Three feed handles on a bench drill end in hollow plastic grips. Each grip needs a cap to close its outer end.
- The grip's end face is 34 mm across. Its round seat is 31.2 mm wide at the mouth and 31.0 mm wide 7 mm further in.
- There a ledge, 2 mm wide, surrounds a hollow 27 mm across. The hollow narrows to 18 mm over the next 11 mm.
- The palm slides over the end and may push on it with up to 120 N. It should feel no edge or mark.
- The cap is fitted once and never removed.
- Oily hands, chips and dust.
- 15,000 a year, three to a machine.

At 15,000 a year a mould pays, and ABS glues well and gives a smooth face. The cap is a shallow dome with a skirt.

The dome rises 2 mm in the middle and runs out at the mouth of the seat, so the palm meets no step. Dome and skirt are both about 2 mm thick, which avoids sink marks. The skirt is 7 mm long and stands on the grip's ledge, so a push goes straight into the grip and not into the glue. It has 0.05 mm of room all round for the glue, and it tapers by 1° like the seat, which also lets it leave the mould.

The mould parts at the dome's edge. The plastic enters under the middle of the dome, where no hand or eye reaches. The sprue is clipped level with the skirt, and its 2 mm stub stands free in the grip's hollow.

The part in OpenSCAD (millimetres):

```openscad
// Grip cap.

$fn = 96;

PLAY = 0.05;  // room for the glue, off the cap's radius
DRAFT = 1;
MOULD_R = 0.8;
GRIP_CAP_D = 31;
GRIP_CAP_L = 7;
GRIP_CAP_STUB_D = 2;  // the sprue, clipped level with the skirt, stands free in the grip's hollow

GRIP_CAP_TAPER = GRIP_CAP_L * tan(DRAFT);

r = GRIP_CAP_D / 2 - PLAY;
stub = GRIP_CAP_STUB_D / 2;

// Arc from -x to x, level at its crown on the axis and falling by drop at its ends.
function dome(x, crown, drop, steps = 24) =
    let (radius = (x * x + drop * drop) / (2 * drop), angle = asin(x / radius))
    [for (i = [-steps : steps])
        [radius * sin(angle * i / steps), crown - radius * (1 - cos(angle * i / steps))]];

module section() {
    // rounds the inner corners only: under the crown and at the stub's root
    offset(r = -MOULD_R) offset(delta = MOULD_R) {
        polygon(concat(
            dome(r + GRIP_CAP_TAPER, 2, 2),
            [[r, -GRIP_CAP_L], [r - 1.8, -GRIP_CAP_L]],
            dome(-(r - 2), 0, 1.5),
            [[-(r - 1.8), -GRIP_CAP_L], [-r, -GRIP_CAP_L]]
        ));
        polygon([
            [-stub, -GRIP_CAP_L], [stub, -GRIP_CAP_L],
            [stub + GRIP_CAP_TAPER, 1], [-stub - GRIP_CAP_TAPER, 1]
        ]);
    }
}

rotate_extrude()
    intersection() {
        section();
        translate([0, -GRIP_CAP_L - 1]) square([GRIP_CAP_D, GRIP_CAP_L + 4]);
    }
```
